The handle of a bolt cutter needs a light link between its forged head and the rubber grip. Both handles use one, dimpled on opposite faces: 50,000 a year of each hand.

Put the datum at the centre of the end that butts on the head, X along the head's stub. The stub is a parallel oval, 16 mm high in the plane of the handles and 10 mm thick, 42 mm long, then tapers to a point at 48 mm. On its rear it has two round pockets, 14 and 30 mm from the datum, 1.5 mm deep and formed by a 4.5 mm ball radius. The joint must hold without screws or welding.

The far end lies at X = 206.5, 16 mm toward the other handle, and points 7 degrees that way. A rubber grip with a 15 mm bore, 84 mm deep, is stretched over it and needs a straight, round seat. The hand pushes with 222 N, 168 mm from the datum, in the plane of the handles. Outdoor use.

Bending from the hand sets the section and low mass favours a hollow one. I take stock 16 x 1.5 mm tube in S355; it stretches the 15 mm grip bore by 1 mm, which holds the grip.

The first 42 mm is pressed to an oval 19 x 13 mm outside, whose inside matches the stub. Its perimeter is about 50.7 mm against the round tube's 50.3 mm, so the wall hardly stretches. The oval blends back to round by 64 mm. Where the stub's full section ends, 222 x 126/249 gives 112 MPa, about a third of yield.

One bend of 7 degrees at a 200 mm radius brings the end to its place. The 119 mm beyond it is straight, longer than the grip's bore and with room for a clamp.

After fitting, two dimples are punched 1.5 mm into the stub's pockets and lock the tube against pulling off and turning. Paint follows.

The part in CadQuery (millimetres):

```python
"""Tube."""

import math

import cadquery as cq

TUBE_D = 16
TUBE_WALL = 1.5
OVAL_H, OVAL_T, OVAL_L = 19, 13, 42
TUBE_RUN, BEND_R, BEND, TUBE_END = 64, 200, 7, 119
DIMPLES, DIMPLE_R, DIMPLE_DEPTH = (14, 30), 4.5, 1.5  # the rear wall is punched into two pockets of the stub


def stub(wall):
    return (
        cq.Workplane("YZ")
        .ellipse(OVAL_H / 2 - wall, OVAL_T / 2 - wall)
        .workplane(offset=OVAL_L)
        .ellipse(OVAL_H / 2 - wall, OVAL_T / 2 - wall)
        .workplane(offset=TUBE_RUN - OVAL_L)
        .circle(TUBE_D / 2 - wall)
        .loft(ruled=True)
    )


def dimples(side, radius):
    """Balls about the dimples' centres, which lie at the rear of either handle."""
    z = -side * (OVAL_T / 2 - TUBE_WALL - DIMPLE_DEPTH + DIMPLE_R)
    return (
        cq.Workplane("XY", origin=(0, 0, z))
        .pushPoints([(x, 0) for x in DIMPLES])
        .sphere(radius, direct=(-1, 0, 0))
    )


def tube_path():
    def bend_point(angle):
        a = math.radians(angle)
        return TUBE_RUN + BEND_R * math.sin(a), -BEND_R * (1 - math.cos(a))

    return (
        cq.Workplane("XY")
        .moveTo(TUBE_RUN, 0)
        .threePointArc(bend_point(BEND / 2), bend_point(BEND))
        .polarLine(TUBE_END, -BEND)
    )


side = 1

tube = (
    cq.Workplane("YZ", origin=(TUBE_RUN, 0, 0))
    .circle(TUBE_D / 2)
    .circle(TUBE_D / 2 - TUBE_WALL)
    .sweep(tube_path())
)

# the dimples stand into the tube's bore
bore = stub(TUBE_WALL).cut(dimples(side, DIMPLE_R))

result = (
    stub(0)
    .cut(bore)
    .union(tube)
    .cut(dimples(side, DIMPLE_R - TUBE_WALL))
)
```
